- Keeps a 608 bearing down in its block when a lift is driven against its lower stop.
- Datum: bearing axis and the block's top face, which is flush with the bearing.
- Only the outer ring may be touched, between 19 and 22 mm diameter. A screw collar of 11.8 mm turns inside.
- The block has M3 threads at x ±14.5, y 0.
- A rubber buffer, 10 mm across, lands on the block at x 21, y 7.5 and must not touch the cap or its screws.
- Upward thrust: 300 N at worst.
- 150 a year.

A flat plate is enough, laser-cut from 1.9 mm stainless sheet.

The bore is 19 mm, so the plate bears on the outer ring alone. Its round body is 26 mm across and covers the ring, and two ears 8 mm wide carry the screws.

The bearing's ring is stiff and presses next to the ears, 3.5 mm from the screws. Each side then sees 150 N × 3.5 mm = 525 N·mm. The weakest section is the ear across its screw hole, 8 − 3.4 = 4.6 mm wide: 525 / 2.77 = 190 MPa, only just below the steel's yield of about 205 MPa.

A full disc out to the screws would lie under the buffer. Between the ears the plate is therefore cut back to the round body, and the ears' rounded corners pass the buffer with about 0.5 mm.

CAD program (FreeCAD, mm):

```python
"""Bearing cap. Keeps the lower bearing in its block; cut away between its ears, where the buffer lands."""

import math

import FreeCAD as App
import Part
from FreeCAD import Vector

THICK_STEEL = 1.9
CAP_SCREW_X = 14.5
CAP_D = 26
CAP_EAR = 8
BEARING_CLEAR = 19


def upright_edges(shape):
    """The edges that run through the thickness of the plate."""
    return [e for e in shape.Edges if abs(e.CenterOfMass.z - THICK_STEEL / 2) < 0.01]


ear_length = 2 * CAP_SCREW_X + CAP_EAR
ears = Part.makeBox(ear_length, CAP_EAR, THICK_STEEL, Vector(-ear_length / 2, -CAP_EAR / 2, 0))
ears = ears.makeFillet(3, upright_edges(ears))

cap = Part.makeCylinder(CAP_D / 2, THICK_STEEL).fuse(ears).removeSplitter()

# Inner corners, where the ears meet the round
corners = [
    e for e in upright_edges(cap)
    if abs(math.hypot(e.CenterOfMass.x, e.CenterOfMass.y) - CAP_D / 2) < 0.01
]
cap = cap.makeFillet(2, corners)

cap = cap.cut(Part.makeCylinder(BEARING_CLEAR / 2, THICK_STEEL))
for x in (-CAP_SCREW_X, CAP_SCREW_X):
    cap = cap.cut(Part.makeCylinder(3.4 / 2, THICK_STEEL, Vector(x, 0, 0)))

result = cap
Part.show(result)
```
